On one side, a camera ball tilts on this part while its wires run through the middle.

Take the outer face of the yoke's arm as datum, measuring inward. The arm is 3 mm thick with a reamed 8 mm eye and four M2 threads at 6 mm radius round it. The ball carries a 688 bearing, 8 mm bore, between 4.5 and 9.5 mm. The other side of the ball fixes it sideways, so here the bearing must be free to slide. A cover with a pocket 17 mm across and 1.2 mm deep is screwed over the arm through the same four threads.

The ball is closed before it is hung, and its wires already end in a plug of 4.2 x 3 mm that has to pass through. A landing puts 69 N on the bearing. The ball tilts through 100 degrees. Yearly quantity 60.

The plug decides the bore. Across its corners it measures 5.2 mm, so the hole is 5.5 mm, flared to 6.5 mm at the outer end so that the wires do not rub on an edge.

Outside, the shaft is 7.98 mm. That slides in the bearing and fits the reamed eye closely. It is 11 mm long, 1.5 mm past the bearing, so the ball can shift sideways and stay fully supported.

The wall left is 1.24 mm. The load acts 4 mm inside the arm: 69 × 4 = 276 N mm on 38.6 mm³, about 7 MPa. Turned 6061 is ample.

A flange 16.6 mm across and 1.2 mm thick fills the cover's pocket. Four 2.3 mm holes in it let the cover's screws pass into the arm, so the same screws clamp cover and axle. It goes in from outside, after the ball is in place.

CAD program (build123d, mm):

```python
"""Tilt axle."""

import math
from build123d import *

DOWN = (0, 0, -1)
BASE = (Align.CENTER, Align.CENTER, Align.MIN)
CLEAR = {2: 2.3, 2.5: 2.8, 3: 3.4, 4: 4.5}  # clearance holes
BALL_FLAT = 37
YOKE_THICK = 3
YOKE_INSIDE = 38
YOKE_EYE = 8
ARM_SCREW_R = 6
TILT_BEARING = (8, 16, 5, 10.6)
HUB_RECESS = 0.5
AXLE_FLANGE_D = 16.6
AXLE_FLANGE = 1.2
AXLE_BORE = 5.5
AXLE_PLAY = 0.02


def facing(at, way, across=None):
    return Location(Plane(at, x_dir=across, z_dir=way))


def ring(radius, count, start=0):
    return [(radius * math.cos(a), radius * math.sin(a)) for a in (math.radians(start + 360 * k / count) for k in range(count))]


def boss(at, way, d, length, mode=Mode.ADD):
    with Locations(facing(at, way)):
        Cylinder(d / 2, length, align=BASE, mode=mode)


def bore(at, way, d, length):
    boss(at, way, d, length, Mode.SUBTRACT)


def turned(profile):
    """The half section of a round piece, from (diameter, z) corners."""
    with BuildSketch(Plane.XZ) as half:
        Polygon(*[(d / 2, z) for d, z in profile], align=None)
    return half.sketch


ARM_SCREWS = ring(ARM_SCREW_R, 4, 45)
AXLE_D, AXLE_LONG = YOKE_EYE - AXLE_PLAY, YOKE_THICK + YOKE_INSIDE - BALL_FLAT + HUB_RECESS + TILT_BEARING[2] + 1.5
AXLE_PROFILE = [(AXLE_BORE + 1, -AXLE_FLANGE), (AXLE_FLANGE_D, -AXLE_FLANGE), (AXLE_FLANGE_D, 0), (AXLE_D, 0), (AXLE_D, AXLE_LONG - 0.5), (AXLE_D - 1, AXLE_LONG), (AXLE_BORE, AXLE_LONG), (AXLE_BORE, 0.5 - AXLE_FLANGE)]
profile = AXLE_PROFILE

with BuildPart() as pin:
    revolve(turned(profile), Axis.Z)
    for x, y in ARM_SCREWS:
        bore((x, y, 0), DOWN, CLEAR[2], AXLE_FLANGE)

result = pin.part
```
